Both water tanks of our cleaning robot need a cap over their large mouth. It is pulled off and pushed on several times a day with wet hands; 3,000 a year.

The neck is HDPE, 14 mm high from the tank's roof. It measures 112 mm across at its foot and 111.4 mm at the top, where its outer edge is rounded to R7. The mouth inside is 94 mm. A lid closes 8 mm above the neck; the head of one of its screws hangs 3.4 mm lower, over the mouth.

One of the tanks works under suction of up to 0.06 bar, which presses on the mouth with 42 N, and a leak there costs cleaning power. The other only has to keep water from slopping out. Expect detergent, warm water and people who lose things or force them.

A screw cap needs threads that a plain plastic neck doesn't have, so this one holds by its own stretch. The skirt's bore is 109.8 mm, about 2 % under the neck, and reaches 12 mm down. That takes it 5 mm past the neck's rounded edge onto the straight flank, where it seals all round. It stops 2 mm above the roof.

The top is 3 mm thick, which leaves 5 mm under the lid, but only 1.6 mm under the screw head: a cap that isn't pushed right home will touch it. Suction will dish it inward, but it also pulls the cap down onto the neck; how far it sinks is to be tested. The skirt is 3 mm thick as well, and a small chamfer fills the inner corner.

A tab sticks out about 13 mm from the top of the skirt, so wet fingers can peel the cap off from one side instead of pulling against the whole rim. Its underside is 11 mm above the roof, which lets a fingertip in. At the skirt's foot, 9 mm lower, only 2 mm would be left, and a fingertip doesn't fit beneath that. EPDM stands detergent and warm water. It is pressed in a shut mould that parts at the tab's underside.

CAD program (CadQuery, mm):

```python
"""Tank cap. Stretches by 2 % over a neck. z = 0 is the top of the neck, 14 above the tank's roof."""

import cadquery as cq

NECK = (112, 70)
NECK_H = 14

neck = NECK[0]

r = round(0.49 * neck, 1)
cap = (
    cq.Workplane("XZ")
    .polyline([(0, 0), (r - 2, 0), (r, -2), (r, 2 - NECK_H), (r + 3, 2 - NECK_H), (r + 3, 0), (r, 3), (0, 3)])
    .close()
    .revolve(360, (0, 0, 0), (0, 1, 0))
)

# the pull tab, high enough for a fingertip beneath
tab = (
    cq.Workplane("XY", origin=(0, 0, -3))
    .polyline([(14, -r - 1), (12, -r - 16), (-12, -r - 16), (-14, -r - 1)])
    .close()
    .extrude(3)
    .edges("|Z")
    .edges("<Y")
    .fillet(6)
)

result = cap.union(tab)
```
